- Carries the door of a busbar chamber from a pin hidden inside the body, and lets it open 120°.
- Datum: the pin's axis; x to the room, y to the end wall, door shut.
- Pin 9.7, between bracket ears 41 apart. The bracket's web begins 11 behind the axis.
- The door's inside face is at x 29.8. Its foam seal covers it as far as y -14.
- The body's sealing lip stands at y -7 to -5.4, with its tip at x 26.4. The leaf must pass round it through the whole swing.
- A clear guard's front face is at x -28.1, from y -22 away from the end wall.
- A door stiffener, 48 wide and 19 high inside, ends at y -41 and covers what lies on the door beyond that.
- Worst load, with the open door shoved against its stop: 530 N across the axis.
- Two per chamber, 2,000 a year.

The pin sits behind the lip and the door in front of it, so the leaf has to be a swan neck that goes back, sideways and forward again.

Its inner face runs 22 behind the axis. At 120° the lip's tip comes within 2.7 of it. With 5 of metal the outer face is at 27, only 1.1 from the guard, so there is no room to go further back. The neck's inner face stands 36 to the side; the lip's tip sweeps a radius of 27.3 and misses it by 8.7.

The leaf is one strip of S235, 40 x 5, laser cut, curled and folded. The curl wraps 270° round a 10 mm bore, so the knuckle needs no separate tube. No part of the neck is more than 47 from the axis: 530 x 47 / (40 x 5² / 6) = 150 MPa, against a yield of 235.

The foot, 34 long, fits under the stiffener, whose end supports the neck. At 40 high the leaf has 1 of play between the ears.

CAD program (build123d, mm):

```python
"""Hinge leaf. A swan neck that reaches round the rim from the pin, which is the z axis, to the door."""

from build123d import *

SHEET = 1.6
DEPTH = 200
RIM_REAR = DEPTH - SHEET
LOCK_GRIP = 13  # from the door's face to the rim's rear face
DOOR_FRONT = RIM_REAR + LOCK_GRIP
DOOR_INSIDE = DOOR_FRONT - SHEET
HINGE_X = 180
PIN_BORE = 10
LEAF_WIDTH, LEAF_THICK = 40, 5
LEAF_BACK, LEAF_NECK = 22, 36  # behind and beside the pin, so that the neck passes the lip
LEAF_FOOT = 70
KNUCKLE = PIN_BORE / 2 + LEAF_THICK
LEAF_REACH = DOOR_INSIDE - HINGE_X


def folded(points, thickness):
    """Section of a sheet with square bends. One face runs through the points; the metal lies to its left."""
    line = [Vector(*p) for p in points]
    ways = [(b - a).normalized() for a, b in zip(line, line[1:])]
    left = [Vector(), *(Vector(-w.Y, w.X) * thickness for w in ways), Vector()]
    other = [p + a + b for p, a, b in zip(line, left, left[1:])]
    with BuildSketch(mode=Mode.PRIVATE) as section:
        Polygon(*line, *other[::-1], align=None)
        for near, far, a, b in zip(line[1:], other[1:], ways, ways[1:]):
            inner, outer = (far, near) if a.cross(b).Z > 0 else (near, far)
            fillet(section.vertices().sort_by_distance(inner)[0], thickness)
            fillet(section.vertices().sort_by_distance(outer)[0], 2 * thickness)
    return section.sketch


LEAF_SECTION = [(LEAF_REACH, -LEAF_FOOT), (LEAF_REACH, -LEAF_NECK), (-LEAF_BACK, -LEAF_NECK), (-LEAF_BACK, -KNUCKLE), (0, -KNUCKLE)]

with BuildPart() as leaf:
    with BuildSketch():
        Circle(KNUCKLE)
        Circle(PIN_BORE / 2, mode=Mode.SUBTRACT)
        Rectangle(KNUCKLE, KNUCKLE, align=Align.MAX, mode=Mode.SUBTRACT)
        add(folded(LEAF_SECTION, LEAF_THICK))
    extrude(amount=LEAF_WIDTH / 2, both=True)

result = leaf.part
```
